An instrument's electronics stand on this shelf, above its water circuit. Positions are (x, y) from the cabinet's middle and front face in mm; "/" separates values. The top is at z 690.
- Bulkheads carry it at y 16 and 596: M4 screws, x ±150, z 675.
- Keep clear of their side flanges (front: x ±237 to ±239, up to y 39; rear: x ±263 to ±265, from y 570) and of the cast front, which ends at y 49.
- Side covers touch it at x ±265: M4, y 125, z 675.
- Units with M4 screws: power supply (-238.5/-111.5, 347.5/532.5), computer (±71, 505/575), pulser (114/236, 370/510). Together they weigh about 30 N.
- Control board: M3 standoffs (0/±94, 246/354).
- Cable saddles below: M4 (-100, 278), (60, 150/440).
- Cables pass through grommets for 30 mm holes: (207, 90), (-165, 278), (-105, 568), (100, 568).
- Quantity: 200 a year.

The shelf spans 580 mm between the bulkheads and carries 30 N of electronics. A flat 2 mm steel sheet 530 mm wide would sag 5 x 30 x 580³ / (384 x 210,000 x 353) = 1 mm under that alone. With its edges bent down 25 mm, the two side flanges would sag only about 0.07 mm and carry the sheet along its sides.

The same flanges make the joints. Front and rear ones lie flat on the bulkheads and have 5.5 mm holes for the M4 screws, which leaves room for the scatter of bent sheets. The side ones reach x ±265 and hold the nuts for the covers.

All four corners are cut away. The front flange stops at x ±232 and the side flanges run from y 56 to 566, so the bulkheads' flanges and the cast front stay clear.

The units' screws enter pressed-in nuts, so no one has to reach underneath. Laser cutting suits this pattern of holes at 200 a year, and all bends share one radius.

CAD program (FreeCAD, mm):

```python
"""Shelf."""

import math

import FreeCAD as App
import Part
from FreeCAD import Vector

X, Y, Z = Vector(1, 0, 0), Vector(0, 1, 0), Vector(0, 0, 1)
LOOSE = {4: 5.5}  # where bent sheets or castings meet
CLINCH = {3: 4.2, 4: 5.4}  # holes for self-clinching nuts


def pm(half, middle=0):
    return middle - half, middle + half


def grid(us, vs):
    return [(u, v) for u in us for v in vs]


COVER_X, COVER_T, FRAME_T, BEND_R = 266.5, 1.5, 2, 2
FRONT_Y, REAR_Y, SHELF_Z = 16, 596, 690  # inner faces of the bulkheads, top of the shelf
CONTROL_AT = (0, 300)
SHELF_SCREWS = grid(pm(150), [SHELF_Z - 15])
BRACKET_Y = 125
SIDE_SCREWS = [(BRACKET_Y, SHELF_Z - 15)]
CONTROL_SCREWS = grid((-94, 0, 94), pm(54))
BEAM_Y = 278
HANGING_TIES = [(-100, BEAM_Y)]
HOSE_TIES = grid([60], (440, 150))

# width, length, centre
UNITS = {"Power supply": (115, 215, (-175, 440)),
         "Computer": (130, 100, (0, 540)),
         "RF unit": (110, 170, (175, 440))}
FRONT_RUN = 207
LEFT_RUN = -105
RIGHT_RUN = 100
GROMMETS = [(FRONT_RUN, 90), (-165, BEAM_Y), (LEFT_RUN, 568), (RIGHT_RUN, 568)]


def flange_holes(unit):
    wide, long = UNITS[unit][:2]
    return grid(pm(wide / 2 + 6), pm(long / 2 - 15) if long > 90 else [0])


def shifted(points, middle):
    return [(x + middle[0], y + middle[1]) for x, y in points]


def unit_screws(*units):
    return [point for unit in units for point in shifted(flange_holes(unit), UNITS[unit][2])]


def sheet_holes(points, d):
    return [Part.makeCylinder(d / 2, FRAME_T + 2, Vector(x, y, SHELF_Z - FRAME_T - 1), Z) for x, y in points]


def pan(us, vs, top, t, *flanges):
    """Sheet with flanges bent down. A flange is (way in the plane, place of its outer face, height); corners stay open."""
    sheet = Part.makeBox(us[1] - us[0], vs[1] - vs[0], t, Vector(us[0], vs[0], top - t))
    bends = []
    for way, face, high in flanges:
        edge = max(way.dot(Vector(u, v, 0)) for u, v in grid(us, vs))
        span, along = (vs, Y) if way.x else (us, X)
        face *= way.x + way.y

        def at(out, down):
            return along * span[0] + way * out + Z * (top - down)

        r = BEND_R + t
        outer, inner = r * math.sqrt(0.5), BEND_R * math.sqrt(0.5)
        section = Part.Wire([
            Part.LineSegment(at(edge, 0), at(face - r, 0)).toShape(),
            Part.Arc(at(face - r, 0), at(face - r + outer, r - outer), at(face, r)).toShape(),
            Part.LineSegment(at(face, r), at(face, high)).toShape(),
            Part.LineSegment(at(face, high), at(face - t, high)).toShape(),
            Part.LineSegment(at(face - t, high), at(face - t, r)).toShape(),
            Part.Arc(at(face - t, r), at(face - r + inner, r - inner), at(face - r, t)).toShape(),
            Part.LineSegment(at(face - r, t), at(edge, t)).toShape(),
            Part.LineSegment(at(edge, t), at(edge, 0)).toShape(),
        ])
        bends.append(Part.Face(section).extrude(along * (span[1] - span[0])))
    return sheet.multiFuse(bends).removeSplitter()


INSIDE_X = COVER_X - COVER_T


def make_shelf():
    shelf = pan(pm(232), (56, 566), SHELF_Z, FRAME_T,
                (X, INSIDE_X, 25), (-X, -INSIDE_X, 25), (-Y, FRONT_Y, 25), (Y, REAR_Y, 25))
    # through the front and rear flanges
    holes = [Part.makeCylinder(LOOSE[4] / 2, REAR_Y - FRONT_Y + 2, Vector(x, FRONT_Y - 1, z), Y)
             for x, z in SHELF_SCREWS]
    # through both side flanges
    holes += [Part.makeCylinder(CLINCH[4] / 2, 2 * INSIDE_X + 2, Vector(-INSIDE_X - 1, y, z), X)
              for y, z in SIDE_SCREWS]
    holes += sheet_holes(unit_screws("Power supply", "Computer", "RF unit") + HANGING_TIES + HOSE_TIES, CLINCH[4])
    holes += sheet_holes(shifted(CONTROL_SCREWS, CONTROL_AT), CLINCH[3])
    holes += sheet_holes(GROMMETS, 30)
    return shelf.cut(holes)


result = make_shelf()
Part.show(result)
```
